Needed: 2,000 rear panels a year for a classroom robot. The panel ties two cheeks together and gives a turning key something to pull against. Pupils push it up from below, without tools, and may fit it either way round.

Positions in mm from the middle of the axle, x along it, y rearward, z up:

- The panel stands at y 12 to 14.5.
- Cheeks: x 25 to 27.5 on both sides. Each has a slot 2.8 wide, open below and ending at z -6, and a window whose sill is at z 16.
- Key axis at z -9.5: a bit 17.4 wide and 2.5 thick passes upright, then turns 90° behind the panel. A neck 12 wide turns inside it. The bit's shoulders ramp up from a width of 14.
- A screw's tail ends at y 15.5, above z 7.
- Wheels begin at x ±31.5.
- The joint must survive 0.7 m falls of the 196 g robot.

Pushing up from below suggests a halving joint: the cheek's slot takes the lower half of the panel, and the panel's own slots, 2.8 mm wide above z -6, take the cheek. That holds the cheeks both inward and outward.

To stop the panel from dropping out, an arm 2 mm wide rises outside each cheek. Its barb clicks over the window's sill and catches it by 0.6 mm. Bending it that far over 22 mm strains it by 1.5 x 2 x 0.6 / 22² = 0.4%, which 2.5 mm MDF should bear. Laser cutting makes such slim arms without a tool for each shape.

The key hole has a radius of 6.3 mm. The neck's corners sweep 6.13 mm, so it turns, while the bit reaches 2.4 mm behind the panel on each side. Only the inner 14 / 2 - 6.3 = 0.7 mm of that is flat and bears on the panel; the rest is ramp. Sloping flanks join the upright slot to the round hole and let the key's ramps climb gradually. The outline and hole are symmetric, so the panel cannot go on the wrong way round.

The part in build123d (millimetres):

```python
"""Rear plate. It is symmetric and lets the key turn either way, so that it can't go on the wrong way round.

Drawn flat, from the middle of the axle: x runs along the axle and y is the robot's z. The face at z = 0 is the rear one, at the robot's y 14.5."""

import math
from build123d import *

SHEET = 2.5  # fibreboard of all wooden pieces
PLAY = 0.3  # of a tab or lip in its slot, as the sheet varies by 0.2
INSIDE = 25  # from the middle to a side plate
EAR_X = 29.8
KEY_Z = -9.5
KEY_SLOT_L = 18.4
KEY_SLOT_W = 3
KEY_BEARING_R = 6.3  # of the rear plate's hole
REAR_PLATE_Z, LAP_Z = (-28, 8), -6  # the rear plate is halved into the side plates from below
BARB, BARB_L = 0.6, 4.5  # its hooks click into the side plates' windows
LEAD_IN = 1  # height of a barb's straight face, and half the chamfer at the mouth of a slot
SILL_Z = 16
OUTSIDE = INSIDE + SHEET
LIP_X = OUTSIDE + PLAY


def polar(radius, angle):
    return radius * math.cos(math.radians(angle)), radius * math.sin(math.radians(angle))


def both_sides(half):
    """A symmetric outline from its right half."""
    return half + [(-x, y) for x, y in reversed(half)]


def corners(sketch, points):
    return [v for v in sketch.vertices() if any(math.dist((v.X, v.Y), p) < 0.01 for p in points)]


low, high = REAR_PLATE_Z
barb_x, ledge, tip = OUTSIDE - BARB, SILL_Z + PLAY / 2, SILL_Z + BARB_L
hook = [(EAR_X, tip), (LIP_X + 0.5, tip), (barb_x, ledge + LEAD_IN), (barb_x, ledge), (LIP_X, ledge), (LIP_X, LAP_Z)]
slot_end = Vector(KEY_SLOT_W / 2, KEY_SLOT_L / 2)
flank = polar(KEY_BEARING_R, math.degrees(math.atan2(slot_end.Y, slot_end.X) - math.acos(KEY_BEARING_R / slot_end.length)))
with BuildPart() as plate:
    with BuildSketch() as outline:
        Polygon(*both_sides([(EAR_X, low), *hook, (INSIDE, LAP_Z), (INSIDE, high)]), align=None)
        fillet(corners(outline, both_sides([(EAR_X, low)])), 2)
        chamfer(corners(outline, both_sides([(INSIDE, high)])), 2 * LEAD_IN)
        with Locations((0, KEY_Z)):  # four flanks, on which the key's ramps climb, run from the slot's ends into its bearing
            Circle(KEY_BEARING_R, mode=Mode.SUBTRACT)
            Polygon(*both_sides([(slot_end.X, -slot_end.Y), (flank[0], -flank[1]), flank, (slot_end.X, slot_end.Y)]), align=None, mode=Mode.SUBTRACT)
    extrude(amount=SHEET)

result = plate.part
```
